- Each front leg of a portable lift ends behind its castor. This part ties the top of the leg to the plate that the castor is bolted to.
- The leg is steel tube, 50 wide and 100 high, with 6 mm corner radii and an open end. Datum: its top face at that end.
- The castor's plate is 115 wide and 6 thick. Its upper face is 19 mm below the datum, and it reaches 150 ahead. Two ears of the plate, each 12 wide, run 25 back along the sides of the leg and are welded to it.
- Bolt heads, 15 mm across corners, stand on the plate 45 mm either side of centre, 57 and 133 mm ahead.
- The castor swivels 95 mm ahead, with 40 mm of trail, and pushes up with 2.5 kN.
- Wet sites; 3,000 a year.

The plate alone would be a thin cantilever. An inverted channel on top of it makes a closed box, 30 mm high over all, that continues the leg.

The channel is bent from 5 mm S235, welded to leg and plate, then powder coated. Its inside is 50.6 mm wide, so it slips over the leg with 0.6 mm of play. Its flanges end 24 mm below its top, which lets the back rest on the leg while the edges meet the plate. The outside, 60.6 mm wide, leaves about 7 mm to the bolt heads.

Of its 145 mm length, 25 laps the leg for welding and 120 runs ahead, past the swivel. With the castor trailing forward, the moment at the leg's end is 2.5 × 135 = 338 N m. Channel and plate together see about 50 MPa.

CAD program (CadQuery, mm):

```python
"""Leg nose. The origin is mid-width on its top at the rear end, 5 mm above and 25 mm behind the brief's datum; -y is ahead."""

import cadquery as cq

THIN, THICK, HEAVY = 5, 6, 8  # plate
BEND_R = {2: 2, THIN: 5, THICK: 8, HEAVY: 8}  # inner bend radius for each thickness
LEG_W = 50
LEG_H = 100
LEG_Z = 115
NOSE_L = 145
NOSE_PLAY = 0.6
FRONT_CASTOR_H = 140


def channel(w, h, t, length):
    """A bent channel along -y, with its back on the XY plane and its legs down."""
    outer = (
        cq.Workplane("XZ")
        .center(0, -h / 2)
        .rect(w, h)
        .extrude(length)
        .edges("|Y and >Z")
        .fillet(BEND_R[t] + t)
    )
    inner = (
        cq.Workplane("XZ")
        .center(0, -(h + t) / 2)
        .rect(w - 2 * t, h - t)
        .extrude(length)
        .edges("|Y and >Z")
        .fillet(BEND_R[t])
    )
    return outer.cut(inner)


nose = channel(LEG_W + NOSE_PLAY + 2 * THIN, LEG_Z + LEG_H / 2 + THIN - FRONT_CASTOR_H - THICK, THIN, NOSE_L)

result = nose
```
